A 165 kg wafer dryer with a plastic floor rolls in on casters and then stands on levelling feet, anchored to the ground. Two equal bars under the floor, one in front and one turned round at the rear, carry both. Design the bar.

Datum: the machine's middle, and the row of four M8 screws that come down through the floor 40 and 190 mm to each side.

- Feet: M12 stems, 208 mm to each side, 50 mm outward from the row, toward the machine's nearer end. Pads are 50 mm across.
- Casters: M12 stems 12 mm long, 193 mm to each side, 35 mm inward. The wheel swings within 45 mm of its stem.
- Side walls stand 222.3 mm out, and the nearest panel is 141 mm outward from the row.

A 250 N push at 1.5 m can come from any side; front and rear feet stand 565 mm apart. Walls and panels keep acid drops off. 300 a year.

Feet and casters need strong threads, which a plastic floor cannot give. The bar is therefore steel, laser-cut from 12.7 mm plate, tapped and powder coated. Paint is enough here, since the skirt keeps the acid off.

The thickness gives the M12 stems a thread one diameter long and takes the casters' full 12 mm. Four M12 and four M8 threads take the stems and screws, so no nut is needed between bar and floor.

It measures 442 x 130 mm, which leaves 1.3 mm to each wall. Foot and caster stems are 86 mm apart, so a swinging wheel passes the foot's pad with 16 mm to spare.

A push from the front or rear loads one bar most: 809 N of weight + 375 / 0.565 = 1,473 N. On the middle of the 416 mm between its feet this makes 153 N m, or 44 MPa, a fifth of the steel's yield.

The model, in build123d:

```python
"""Foot bar. The origin is the middle of its underside, 10 mm outward from the row of M8 screws; -Y points outward."""

from build123d import *

CUT = Mode.SUBTRACT


def both_sides(*points):
    return [(side * x, y) for x, y in points for side in (-1, 1)]


PLATE13 = 12.7
FOOT_BAR = (442, 130)
BAR_FEET, BAR_CASTERS, BAR_SCREWS = both_sides((208, -40)), both_sides((193, 45)), both_sides((190, 10), (40, 10))


def rectangles(size, points=((0, 0),), radius=0):
    with BuildSketch(mode=Mode.PRIVATE) as sketch:
        with Locations(*points):
            RectangleRounded(*size, radius) if radius else Rectangle(*size)
    return sketch.sketch


def discs(diameter, points=((0, 0),)):
    with BuildSketch(mode=Mode.PRIVATE) as sketch:
        with Locations(*points):
            Circle(diameter / 2)
    return sketch.sketch


def pad(sketch, start, end, plane=Plane.XY, mode=Mode.ADD):
    """Extrudes a sketch between two heights over a plane."""
    extrude(plane.offset(start) * sketch, amount=end - start, dir=plane.z_dir, mode=mode)


def pocket(sketch, start, end, plane=Plane.XY):
    pad(sketch, start, end, plane, CUT)


with BuildPart() as part:
    pad(rectangles(FOOT_BAR, radius=8), 0, PLATE13)
    pocket(discs(12, BAR_FEET + BAR_CASTERS), 0, PLATE13)
    pocket(discs(8, BAR_SCREWS), 0, PLATE13)

result = part.part
```
